On a robot's rotating column, two cable conduits rise through a slot that is open at the rim, so that they can be laid in from the side. This piece closes the open end afterwards and keeps them from working out as the column swings. Seen from the column's axis, the slot spans 214° to 258° and the rim is at 385 mm radius. Beside it stand two bosses with M8 threads at 338 mm radius, at 209° and 263°, their tops level and 12 mm above the plate. The conduits are 44 mm thick, the outer one centred at 330 mm radius. It gets wet and is opened for cable repairs; 500 are needed a year.

Only the rim side of the slot needs closing, because the conduits must still pass up through the rest. That makes the piece a flat arch: a strip from 364 to 385 mm radius across the slot, with an ear over each boss. The outer conduit reaches 352 mm, so about 12 mm stays free.

Both bosses are level, so a flat plate needs no bend. I laser-cut it from 6 mm S235. At that thickness the 21 mm strip stays stiff over its span without a folded edge near the cables.

Each ear has one 9 mm hole for its M8 screw, so two screws free the harness. All corners of the outline are rounded to 6 mm, since conduits and hands come past them. The laser leaves the edges along both faces sharp, though, and those are what a conduit rubs on: they are rounded to 1 mm all round before coating, which also keeps the powder from thinning there. Only the holes keep square edges, since the screw heads bear on just 2 mm of steel around them. Powder coating protects the steel from water.

The part in OpenSCAD (millimetres):

```openscad
// Slot cover.

$fn = 96;
eps = 0.01;

clear_8 = 9;
plate_r = 385;
slot_angles = [214, 258];
slot_cover_t = 6;
slot_cover_r = [318, 362];
slot_r = 364;
corner_r = 6;
edge_r = 1;

corner_steps = 12;
edge_step = 15;

function polar(r, angle, c = [0, 0]) = c + r * [cos(angle), sin(angle)];

slot_bosses = [polar(338, slot_angles[0] - 5), polar(338, slot_angles[1] + 5)];

// A rim point is [arc centre, arc radius, angle, 1 if convex or -1 if concave].
function rim_point(p, inset) = polar(p[1] - p[3] * inset, p[2], p[0]);

// Angle at which a corner arc meets the circle r, beside the radial line at a.
// way: side of the line; side: 1 outside the circle, -1 inside it.
function meet(r, a, way, side) = a + way * asin(corner_r / (r + side * corner_r));

// Corner arc from the radial line to the circle.
function corner(r, a, way, side, convex) =
    let (t = meet(r, a, way, side),
         c = polar(r + side * corner_r, t),
         start = a - 90 * way,
         end = side > 0 ? t - 180 * way : t)
    [for (i = [0 : corner_steps])
        [c, corner_r, start + (end - start) * i / corner_steps, convex]];

// Circular edge between two radial lines, with its two rounded corners.
// Outer edges run counterclockwise, inner ones clockwise.
function edge(r, from, to, side_from, side_to) =
    let (way = sign(to - from),
         a = meet(r, from, way, side_from),
         b = meet(r, to, -way, side_to),
         n = ceil(abs(b - a)),
         last = corner(r, to, -way, side_to, -side_to * way))
    concat(
        corner(r, from, way, side_from, -side_from * way),
        [for (i = [1 : 1 : n - 1]) [[0, 0], r, a + (b - a) * i / n, way]],
        [for (i = [corner_steps : -1 : 0]) last[i]]
    );

rim = concat(
    edge(slot_cover_r[1], slot_angles[0] - 8, slot_angles[0] - 4, -1, 1),
    edge(plate_r, slot_angles[0] - 4, slot_angles[1] + 4, -1, -1),
    edge(slot_cover_r[1], slot_angles[1] + 4, slot_angles[1] + 8, 1, -1),
    edge(slot_cover_r[0], slot_angles[1] + 8, slot_angles[1], 1, 1),
    edge(slot_r, slot_angles[1], slot_angles[0], -1, -1),
    edge(slot_cover_r[0], slot_angles[0], slot_angles[0] - 8, 1, 1)
);

// Plate with rounded top and bottom edges, built from [inset, height] levels.
module rounded_plate(rim, t, r) {
    levels = concat(
        [for (q = [0 : edge_step : 90]) [r * (1 - sin(q)), r * (1 - cos(q))]],
        [for (q = [90 : edge_step : 180]) [r * (1 - sin(q)), t - r - r * cos(q)]]
    );
    n = len(rim);
    m = len(levels);
    points = [for (l = levels) for (p = rim)
        let (xy = rim_point(p, l[0])) [xy[0], xy[1], l[1]]];
    sides = [for (k = [0 : m - 2]) for (i = [0 : n - 1])
        let (j = (i + 1) % n,
             a = k * n + i, b = a + n,
             c = (k + 1) * n + j, d = k * n + j)
        each [[a, b, c], [a, c, d]]];
    polyhedron(
        points = points,
        faces = concat(
            [[for (i = [0 : n - 1]) i]],
            sides,
            [[for (i = [n - 1 : -1 : 0]) (m - 1) * n + i]]
        ),
        convexity = 6
    );
}

// Plain through holes.
module holes(spots, d, depth) {
    for (p = spots)
        translate([p[0], p[1], -eps])
            cylinder(d = d, h = depth + 2 * eps);
}

difference() {
    // conduits and hands touch these; the holes stay square under the screw heads
    rounded_plate(rim, slot_cover_t, edge_r);
    holes(slot_bosses, clear_8, slot_cover_t);
}
```
